In an unmanned vehicle's hull, the inner wall that carries a motor drive stands 134.7 mm from the outer side wall under a flat deck, and this part ties all three together against chain pulls of up to 6.8 kN; 200 are needed a year. Measured from the inner wall's outer face and the deck's underside, a roller chain 36.1 mm wide and 21.1 mm deep crosses the part's plane at about 50° to the horizontal, its middle 27.3 mm out and, depending on the wear setting, 128 to 142 mm down, and it needs room to sag. A chain wheel reaches up to 219 mm below the deck, and a jack seat 18 mm wide, which carries the drive's weight, meets this part at the inner wall with its top 44 mm down. Above this part the deck is cut away for a hatch from the inner wall to 97.3 mm out, so only the outer 37.3 mm of the top edge meet it.

The walls hold this web on both sides, and the deck holds the outer 37 mm of its top; the other 97 mm of the top edge are free. It works as a flat plate in its own plane and can be thin: even if all 6.8 kN crossed it above the notch, where at least 40 mm of height is left beside the hole, the mean shear stress would be 6800 / (40 × 1.9) = 89 MPa, against a yield strength in shear of 235 / √3 = 136 MPa. I laser-cut it from 1.9 mm S235, which welds easily to the hull. It is 134.7 mm wide and 205 mm high, and so ends 14 mm above the chain wheel.

The chain needs a way 76 mm high, from 100 to 176 mm below the deck. At its slope it covers about 35 mm of height, and over the whole wear range at least 10 mm stays free above it and 16 mm below, where it sags. Sideways I leave 9 mm. A closed window would then leave a sliver of under 1 mm at the inner wall, so I open it to the edge as a notch 54 mm deep with 8 mm corners. An 80 mm strip remains beyond it. Above the notch the full width is left for the jack seat, apart from a 60 mm hole further out.

CAD program (build123d, mm):

```python
"""Notched bay web.

X runs outward from the hull's middle, with the inner wall's outer face at 202.66.
Y is the height above ground, with the deck's underside at 620."""

from build123d import *

LIGHT = 1.9
SHEET = 2.66
PRIMARY_Y, ROW_PITCH = 230, 45
LINK_Y = PRIMARY_Y + ROW_PITCH
HULL_TOP = 620
HULL_HALF = 340
BAY_HALF = 200
BAY_W, BAY_Y = HULL_HALF - BAY_HALF - 2 * SHEET, (HULL_HALF + BAY_HALF) / 2
WEB_Z = 415
WEB_HOLE = 60
WEB_HOLE_Z = 566
PRIMARY_WAY = (444, 520)
WAY_W = 54


def holes(points, d, depth=None):
    with Locations(*points):
        Hole(d / 2, depth)


def block(length, width, z0, z1, at=(0, 0), mode=Mode.ADD):
    with Locations((*at, (z0 + z1) / 2)):
        Box(length, width, abs(z1 - z0), mode=mode)


def rounded(length, width, radius, plane=Plane.XY):
    with BuildSketch(plane) as sketch:
        RectangleRounded(length, width, radius)
    return sketch.sketch


low, high = PRIMARY_WAY
with BuildPart() as web:
    block(BAY_W, HULL_TOP - WEB_Z, 0, LIGHT, (BAY_Y, (WEB_Z + HULL_TOP) / 2))
    extrude(rounded(2 * WAY_W, high - low, 8, Plane((PRIMARY_Y - WAY_W / 2, (low + high) / 2, 0))), LIGHT, mode=Mode.SUBTRACT)
    holes([(LINK_Y, WEB_HOLE_Z)], WEB_HOLE)

result = web.part
```
